- Lower half of a mirrored powder compact, held in one hand; glossy white; 100,000 a year.
- Datum: centre of the underside, y rearward, z up. The lid meets it at z = 9.4 on a 75 × 80 mm outline, corners R4.
- Powder frame: 70.2 mm square, corners R1.2, centred at y = −0.8, standing on z = 1.8. Once fixed, a stub under its centre reaches 0.5 mm lower.
- Hinge axis: y = 37.9, z = 4.7. Two steel pins, 1.5 × 14 mm, lie from x = ±16.5 to ±30.5. Their outer halves are ridged to 1.6 mm and must not turn.
- The lid's knuckle, 43 mm wide and 4.2 mm round, turns between; its rim swings at 5 mm radius. At 180° its flat back, 38 mm wide, must stop at y = 37.8, below z = 1.9.
- Lid's tab: 34.5 mm wide, inner face at y = −37.5, foot at z = 6.1, lip at z = 7.3. It snaps with 0.3 mm overlap; a thumbnail lifts it.
- Label underneath: 50 mm square.

The base has to grip two pins, catch a tab and still look clean, so it is one ABS moulding parted at the rim, with slides for the pin holes and the nib.

- **Pin seats:** 1.46 mm holes let the ridges bite. They run through solid shoulders, closed all round for 8.8 mm. Outside them a 1.8 mm way in squares up the pin.
- **Notch:** 43.4 mm wide, which leaves the knuckle 0.2 mm at each end. The shoulders are rounded to 4.7 mm about the axis to clear the lid's rim. A ledge 1.4 mm high at the foot stops the lid, as far below the axis as the base allows.
- **Catch:** the recess is 35 mm wide and 2.8 mm deep, with a round nib 4 mm wide. The wall behind is about 1 mm and bows as the lip passes. Below the tab 3.9 mm stays free for the nail.
- **Floor:** 1.8 mm, with a 0.6 mm pocket for the stub and a 0.15 mm recess that protects the label's edge.

The model, in FreeCAD:

```python
"""Base. Origin in the middle of the underside. The mould's core pins are thinner than their holes by under."""

import FreeCAD as App
import Part
from FreeCAD import Vector
from math import radians, sqrt, tan

WIDTH, LENGTH, CORNER_R = 75, 80, 4
WALL = 2
BASE_H = 9.4  # the hinge axis lies at half of it, so that the lid's rim swings round the shoulders
FLOOR = 1.8  # floor of the base and top of the lid
EDGE_R, RIM_R, BLEND_R = 2, 0.3, 0.5
DRAFT, FIT_DRAFT = 1, 0.5
SHUT_OFF = 3  # lean of the steps on which the halves of a mould meet
GATE_Y, DIMPLE_D, DIMPLE_H = 30, 5, 0.3  # the stub of the base's gate stands in a dimple
FRONT, REAR, LEAN = -LENGTH / 2, LENGTH / 2, tan(radians(DRAFT))
NOTCH_W, NOTCH_D = 43.4, 4.5
KNUCKLE_W = 43
EYE_R = 2.1
AXIS_DROP = 4.7  # from the rim of the base
COVE_TAPER = 3
PIN_L = 14
PIN_HOLE, PIN_WAY, LEAD = 1.46, 1.8, 0.2  # its hole, the wider way in that squares it up, and the chamfers
PIN_GRIP = 5
LEDGE_W = 37
LEDGE_H = 1.4
AXIS_Y = REAR - EYE_R
AXIS_Z = BASE_H - AXIS_DROP
PIN_X, COVE_Y = KNUCKLE_W / 2 - PIN_GRIP, REAR - WALL
RECESS_W, RECESS_D, NIB_W, NIB_R = 35, 2.8, 4, 0.6
SILL = 2.2  # height of the recess's floor
TAB_PLAY = 0.3  # between the tab and the wall of the recess
OVERLAP, PRELOAD = 0.3, 0.1  # how far lip and nib push each other aside in passing, and when shut
LIP_DROP = 2.1
CATCH_WALL = RECESS_D - TAB_PLAY
LIP_Y = FRONT + CATCH_WALL - LIP_DROP * LEAN
NIB_Y = LIP_Y - OVERLAP + NIB_R
NIB_Z = BASE_H - LIP_DROP + sqrt(2) * NIB_R - (NIB_Y - LIP_Y) - PRELOAD
INSERT = 70.2
INSERT_R = 1.2
INSERT_Y = -0.8
INSERT_PLAY = 0.15
POCKET_D, POCKET_H = 4, 0.6  # the stub of the insert's gate hangs into a pocket in the floor of the base
FILM_R = 3
LABEL = 50
LABEL_PLAY = 0.5
LABEL_SUNK = 0.15

X_AXIS, Z_AXIS = Vector(1, 0, 0), Vector(0, 0, 1)


def wedge(width, length, top_width, top_length, height):
    """A block centred on the origin, standing on z = 0, with a top of another size."""
    block = Part.makeWedge(
        -width / 2, 0, -length / 2, -top_length / 2, -top_width / 2,
        width / 2, height, length / 2, top_length / 2, top_width / 2,
    )
    return block.rotated(Vector(), X_AXIS, 90)


def rounded(width, length, radius, height, taper, y, z, facing=1):
    """A block with rounded corners that narrows from height z, going up (1) or down (-1)."""
    inset = height * tan(radians(taper))
    cx, cy = width / 2 - radius, length / 2 - radius
    parts = [wedge(2 * cx, length, 2 * cx, length - 2 * inset, height)]
    for i, (x, y0) in enumerate([(cx, cy), (-cx, cy), (-cx, -cy), (cx, -cy)]):
        centre = Vector(x, y0, 0)
        corner = Part.makeCone(radius, radius - inset, height, centre, Z_AXIS, 90)
        parts.append(corner.rotated(centre, Z_AXIS, 90 * i))
    block = wedge(width, 2 * cy, width - 2 * inset, 2 * cy, height).multiFuse(parts).removeSplitter()
    if facing < 0:
        block = block.rotated(Vector(), X_AXIS, 180)
    return block.translated(Vector(0, y, z))


under = 0

# The walls lean outward from the foot to the rim
base = rounded(WIDTH, LENGTH, CORNER_R, BASE_H, DRAFT, 0, BASE_H, facing=-1)

# Thumb recess
spread = (BASE_H - SILL) * LEAN
recess_w, recess_l = RECESS_W + 2 * spread, 2 * (RECESS_D + spread)
recess = wedge(
    recess_w, recess_l, recess_w - 2 * BASE_H * LEAN, recess_l - 2 * BASE_H * LEAN, BASE_H
).translated(Vector(0, FRONT, SILL))
base = base.cut(recess)
recess_edges = [
    e
    for e in base.Edges
    if abs(e.CenterOfMass.x) < RECESS_W / 2 + 1
    and abs(e.CenterOfMass.y - FRONT) < 1
    and SILL + 1 < e.CenterOfMass.z < BASE_H - 1
]
base = base.makeFillet(BLEND_R, recess_edges)
foot = min(base.Faces, key=lambda f: f.CenterOfMass.z)
base = base.makeFillet(EDGE_R, foot.Edges)

# Hinge notch
notch = rounded(NOTCH_W, 2 * NOTCH_D, BLEND_R, BASE_H, FIT_DRAFT, REAR, BASE_H, facing=-1)
base = base.cut(notch)
rim = max(base.Faces, key=lambda f: f.CenterOfMass.z)
base = base.makeFillet(RIM_R, rim.Edges)

# The notch's rear edges are broken toward the foot, so that the parting leans as it follows them
shift = BASE_H * tan(radians(SHUT_OFF))
outline = Part.makePolygon(
    [
        Vector(0, REAR, BASE_H),
        Vector(NOTCH_W / 2, REAR, BASE_H),
        Vector(NOTCH_W / 2 + WALL, REAR + WALL, BASE_H),
        Vector(0, REAR + WALL, BASE_H),
        Vector(0, REAR, BASE_H),
    ]
)
edge_break = Part.Face(outline).extrude(Vector((sqrt(2) - 1) * shift, -shift, -BASE_H))
base = base.cut(edge_break).cut(edge_break.mirror(Vector(), X_AXIS))

# The ledge stops the lid with its lower edge, as far from the pins as the base allows
ledge = rounded(
    LEDGE_W, NOTCH_D, BLEND_R, LEDGE_H, COVE_TAPER, 2 * AXIS_Y - COVE_Y - NOTCH_D / 2, 0
)
base = base.fuse(ledge)

# The shoulders fall away about the hinge axis, so that the lid's rim clears them
shoulders = Part.makeBox(2 * WIDTH, NOTCH_D, BASE_H, Vector(-WIDTH, AXIS_Y, AXIS_Z)).cut(
    Part.makeCylinder(AXIS_DROP, 2 * (WIDTH + 1), Vector(-WIDTH - 1, AXIS_Y, AXIS_Z), X_AXIS)
)
base = base.cut(shoulders)

# Seat of the insert; the corners beside notch and recess stay solid
play = INSERT_PLAY + (BASE_H - FLOOR) * tan(radians(FIT_DRAFT))
seat = rounded(
    INSERT + 2 * play,
    INSERT + 2 * play,
    INSERT_R + play,
    BASE_H - FLOOR,
    FIT_DRAFT,
    INSERT_Y,
    BASE_H,
    facing=-1,
)
seat_floor = min(seat.Faces, key=lambda f: f.CenterOfMass.z)
seat = seat.makeFillet(BLEND_R, seat_floor.Edges)
base = base.cut(seat)

# Pocket under the insert's gate
pocket = Part.makeCone(
    POCKET_D / 2 - POCKET_H, POCKET_D / 2, POCKET_H, Vector(0, INSERT_Y, FLOOR - POCKET_H)
)
base = base.cut(pocket)

# Nib
nib_x = -NIB_W / 2
nib_top = Vector(nib_x, NIB_Y, NIB_Z + NIB_R)
nib_bottom = Vector(nib_x, NIB_Y, NIB_Z - NIB_R)
nib_nose = Part.Arc(nib_top, Vector(nib_x, NIB_Y - NIB_R, NIB_Z), nib_bottom).toShape()
nib_root = Part.makePolygon(
    [
        nib_bottom,
        Vector(nib_x, NIB_Y + NIB_R, NIB_Z - NIB_R),
        Vector(nib_x, NIB_Y + NIB_R, NIB_Z + NIB_R),
        nib_top,
    ]
)
nib = Part.Face(Part.Wire([nib_nose] + nib_root.Edges)).extrude(Vector(NIB_W, 0, 0))
base = base.fuse(nib)

# Stepped pin holes
pin_hole = Part.makeCylinder(
    (PIN_HOLE - under) / 2, WIDTH, Vector(-WIDTH / 2, AXIS_Y, AXIS_Z), X_AXIS
)
way_l = WIDTH / 2 - PIN_X - PIN_L
way_r = (PIN_WAY - under) / 2
way_in = Part.makeCone(
    way_r,
    way_r + way_l * tan(radians(FIT_DRAFT)),
    way_l,
    Vector(PIN_X + PIN_L, AXIS_Y, AXIS_Z),
    X_AXIS,
)
way_end = min(way_in.Faces, key=lambda f: f.CenterOfMass.x)
way_in = way_in.makeChamfer(LEAD, way_end.Edges)
base = base.cut(pin_hole).cut(way_in).cut(way_in.mirror(Vector(), X_AXIS))

# The gate's dimple and the label's recess
dimple = Part.makeCone(DIMPLE_D / 2, DIMPLE_D / 2 - DIMPLE_H, DIMPLE_H, Vector(0, GATE_Y, 0))
label_w = LABEL + 2 * LABEL_PLAY
label = Part.makeBox(label_w, label_w, LABEL_SUNK, Vector(-label_w / 2, -label_w / 2, 0))
label = label.makeFillet(FILM_R + LABEL_PLAY, [e for e in label.Edges if e.Length < LABEL])
base = base.cut(dimple).cut(label)

result = base.removeSplitter()
Part.show(result)
```
